A mobile robot's main switch and charging socket sit in a sunken tray behind its front panel. Datum: the middle of the panel's window, seen from the front.

- Panel: 2 mm sheet, window 126 × 166 mm with 6 mm corners. The tray should add no visible screws to it.
- Battery switch: 22 mm threaded barrel, 31 mm right and 52 up. Its body, 46 mm across, is behind.
- Charging socket: 44 × 54 mm, 16 thick, 32 left and 36 up. Two 2.9 × 25 tapping screws, 20 mm apart, pass through it. Its cable leaves at the back.
- The charger's plug goes in from below, by hand, several times a day.
- The socket must not stand out of the panel.
- Dry and indoors. One a robot, 12 a year.

A deep tray with a rim and screw bosses would need a mould or a welded box. At 12 a year it is printed in PA12 powder instead.

The pocket fills the whole window and is 24 mm deep. The 16 mm socket therefore lies 10 mm behind the panel's outer face. Its lower edge is 92 mm above the pocket's floor, which leaves room for the plug and a hand.

The walls are 3 mm. Around the mouth a rim reaches 7 mm past the window behind the panel, and is bonded there, so nothing shows in front.

The switch has a 22.3 mm hole in the 3 mm back. The socket's screws reach 9 mm past the socket, more than the back is thick. Two bosses 8 mm across therefore give them 10 mm of material. A 12 mm hole behind the socket lets its cable out unseen.

The model, in FreeCAD:

```python
"""Recess, drawn where it sits on the robot: x to the right, y to the back, z up.
The middle of the panel's window is at x = -303, z = 1036, and the panel's back face at y = -503."""

import FreeCAD as App
import Part
from FreeCAD import Vector

RIGHT = Vector(1, 0, 0)
FRONT = Vector(0, -1, 0)
PILOT = 2.3  # for 2.9 tapping screws in PA12

COVER_T = 2  # all covers are folded from 2 mm sheet
STOP_HOLE = 22.3
BODY_Y = 505
RECESS_X, RECESS_Z, RECESS_W, RECESS_H, RECESS_DEEP, RECESS_WALL, RECESS_LAP = -303, 1036, 126, 166, 24, 3, 7
RECESS_FLOOR = COVER_T - BODY_Y + RECESS_DEEP
ISOLATOR, CHARGE_SOCKET = Vector(-272, RECESS_FLOOR, 1088), Vector(-335, RECESS_FLOOR, 1072)
CHARGE_H, CHARGE_PITCH = 16, 20
CHARGE_SCREWS = [CHARGE_SOCKET + FRONT * CHARGE_H + RIGHT * x for x in (CHARGE_PITCH / 2, -CHARGE_PITCH / 2)]


def drill(work, places, d, depth, start=0):
    """Holes into the work at each place, beginning so far below it."""
    return work.cut([Part.makeCylinder(d / 2, depth, place - FRONT * start, FRONT * -1) for place in places])


def boss(work, places, d, depth, start=0):
    pins = [Part.makeCylinder(d / 2, depth, place - FRONT * start, FRONT * -1) for place in places]
    return work.multiFuse(pins).removeSplitter()


def rounded_block(more, depth):
    """The recess's outline, larger by so much all round, from the panel's back face to the back."""
    w, h = RECESS_W + 2 * more, RECESS_H + 2 * more
    block = Part.makeBox(w, depth, h, Vector(RECESS_X - w / 2, face, RECESS_Z - h / 2))
    corners = [e for e in block.Edges if e.BoundBox.YLength > depth / 2]
    return block.makeFillet(6 + more, corners)


face, back = COVER_T - BODY_Y, RECESS_FLOOR + RECESS_WALL
tray = rounded_block(RECESS_LAP, RECESS_WALL)
tray = tray.fuse(rounded_block(RECESS_WALL, back - face)).removeSplitter()
tray = tray.cut(rounded_block(0, RECESS_DEEP))
tray = drill(tray, [ISOLATOR], STOP_HOLE, RECESS_WALL)
tray = boss(tray, CHARGE_SCREWS, 8, 10, CHARGE_H)
tray = drill(tray, CHARGE_SCREWS, PILOT, CHARGE_H + 10)
tray = drill(tray, [CHARGE_SOCKET + Vector(0, 0, 15)], 12, RECESS_WALL)

result = tray.removeSplitter()
Part.show(result)
```
